- Former for a contactor's coil. It insulates the winding from the magnet, guides the moving core and carries the coil's terminals.
- Winding: 2,900 turns of 0.2 mm wire, 230 V AC. It runs warm, in air up to 40 °C.
- Datum: magnet axis, on top of the fixed core's yoke; z toward the moving core, in mm.
- Centre legs of both cores: 20 (x) by 14 (y). The fixed one ends at z = 15. The moving one's tip travels between z = 21 and 15 and must not rub the winding.
- The outer legs leave 36 free in y.
- Return spring: 30 outside diameter, 5 to 10 N, seated at z = 24, and must stay centred.
- Two posts at (±25, 0), with tops at z = 0, hold the former down with 2.9 mm screws. They stand on a floor at z = -10.
- Two terminal blades, 6.3 x 0.8, with their screws at (27.5, ±11), point to +x with undersides at z = 0.9. Connectors are pushed on and pulled off.
- Must not feed a fire. 6,000 a year.

Besides holding wire, this part is a bearing, a spring seat and a terminal block, so I mould it in one piece. PA6 with 30% glass keeps its shape on a warm coil, and the V0 grade doesn't carry a flame.

The cheeks are 42 x 35.4 mm, which leaves 0.3 to each outer leg of the magnet. Between them the winding room is 21 mm long and 9.1 deep. The copper takes 2,900 x 0.0314 = 91 mm² of that 191, a fill that a winding machine reaches easily.

The bore tapers for release from the mould. I put its narrow end, 20.4 x 14.4, at the top: there it guides the moving leg with 0.2 mm each side, and 3 mm of the leg is still inside when the magnet is open.

A low ring on the upper cheek centres the spring. Ears reach out to the two posts. The one at +x is 33.4 long and has recesses 0.6 deep, so a terminal can't turn on its single screw.

The part in CadQuery (millimetres):

```python
"""Bobbin."""

from math import radians, tan
import cadquery as cq

DRAFT = 0.5
PILOT = 2.4
STROKE = 6
STACK = 20
TONGUE = 14
CORE_Z = 4.5
FIXED_YOKE = 8
FIXED_LEGS = 15
MOVING_YOKE = 10
MOVING_LEGS = 20
BOBBIN_Z, BOBBIN_H, CHEEK, TUBE, FLANGE = CORE_Z + FIXED_YOKE, 24, 1.5, (STACK + 3.2, TONGUE + 3.2), (STACK + 22, 35.4)
POLE_Z = BOBBIN_Z + FIXED_LEGS
DECK = POLE_Z + STROKE + MOVING_LEGS + MOVING_YOKE
RETURN_SPRING = dict(wire=1.5, outer=30, active_coils=2.5, free_length=23, fitted_length=DECK - MOVING_YOKE - BOBBIN_Z - BOBBIN_H)
BOBBIN_SCREWS = [(-25, 0), (25, 0)]
TAG_W = 6.3
TAG_EYE = 4.5
TAG_Z = 0.9
TAGS = [(27.5, y) for y in (-11, 11)]
ON = (True, True, False)


def grown(size, by):
    return [side + 2 * by for side in size]


def both_sides(half):
    return half + [(-x, y) for x, y in reversed(half)]


def pilots(places, top, depth):
    """Cored holes for 2.9 mm thread-forming screws."""
    pilot = cq.Solid.makeCone(
        PILOT / 2 + depth / 200, PILOT / 2 - depth / 200, depth, dir=cq.Vector(0, 0, -1)
    )
    return cq.Workplane(origin=(0, 0, top)).pushPoints(places).eachpoint(lambda at: pilot.moved(at))


x, y = TUBE[0] / 2, TUBE[1] / 2

# cheeks and tube fall away toward the two slides
cheek = (
    cq.Workplane("YZ")
    .polyline([(0, 0), (FLANGE[1] / 2, 0), (FLANGE[1] / 2, CHEEK - 0.2), (0, CHEEK)])
    .close()
    .extrude(FLANGE[0] / 2, both=True)
)
tube = (
    cq.Workplane()
    .polyline(both_sides([(x, 0), (x - 0.1, y)]))
    .close()
    .extrude(BOBBIN_H)
    .edges("|Z")
    .edges(">Y")
    .fillet(1)
)
bobbin = (
    tube.union(cheek)
    .union(cheek.mirror("XY", (0, 0, BOBBIN_H / 2)))
    .edges(
        cq.selectors.BoxSelector((-x - 1, 1, 1), (x + 1, y + 1, 2))
        + cq.selectors.BoxSelector((-x - 1, 1, BOBBIN_H - 2), (x + 1, y + 1, BOBBIN_H - 1))
    )
    .fillet(CHEEK / 2)
)
bobbin = bobbin.mirror("XZ", union=True)
bobbin = bobbin.intersect(
    cq.Workplane()
    .polyline(both_sides([(FLANGE[0] / 2 - 0.5, -FLANGE[1]), (FLANGE[0] / 2, 0), (FLANGE[0] / 2 - 0.5, FLANGE[1])]))
    .close()
    .extrude(BOBBIN_H)
)

# this ear carries the coil's tags
bobbin = bobbin.union(
    cq.Workplane().pushPoints(BOBBIN_SCREWS[1:]).box(13, FLANGE[1] - 2, CHEEK, centered=ON)
)
bobbin = bobbin.union(cq.Workplane().pushPoints(BOBBIN_SCREWS).box(13, 12, CHEEK, centered=ON))
bobbin = bobbin.cut(cq.Workplane().pushPoints(BOBBIN_SCREWS).circle(3.2 / 2).extrude(CHEEK))

boss = cq.Solid.makeCone(3, 3 - 8.5 * tan(radians(DRAFT)), 8.5, dir=cq.Vector(0, 0, -1))
bobbin = bobbin.union(cq.Workplane().pushPoints(TAGS).eachpoint(lambda at: boss.moved(at)))
bobbin = bobbin.cut(
    cq.Workplane(origin=(0, 0, TAG_Z))
    .pushPoints(TAGS)
    .rect(2 * (TAG_EYE + 2), TAG_W + 0.2)
    .extrude(CHEEK)
)
bobbin = bobbin.cut(pilots(TAGS, TAG_Z, TAG_Z + 8.5))

# seat of the return spring
bobbin = bobbin.union(
    cq.Workplane(origin=(0, 0, BOBBIN_H))
    .circle(RETURN_SPRING["outer"] / 2 + 1.5)
    .circle(RETURN_SPRING["outer"] / 2 + 0.3)
    .extrude(1.5)
)

# the bore guides the moving core over its whole stroke
bobbin = bobbin.cut(
    cq.Workplane().rect(*grown((STACK, TONGUE), 0.4)).extrude(BOBBIN_H, taper=DRAFT)
)

result = bobbin
```
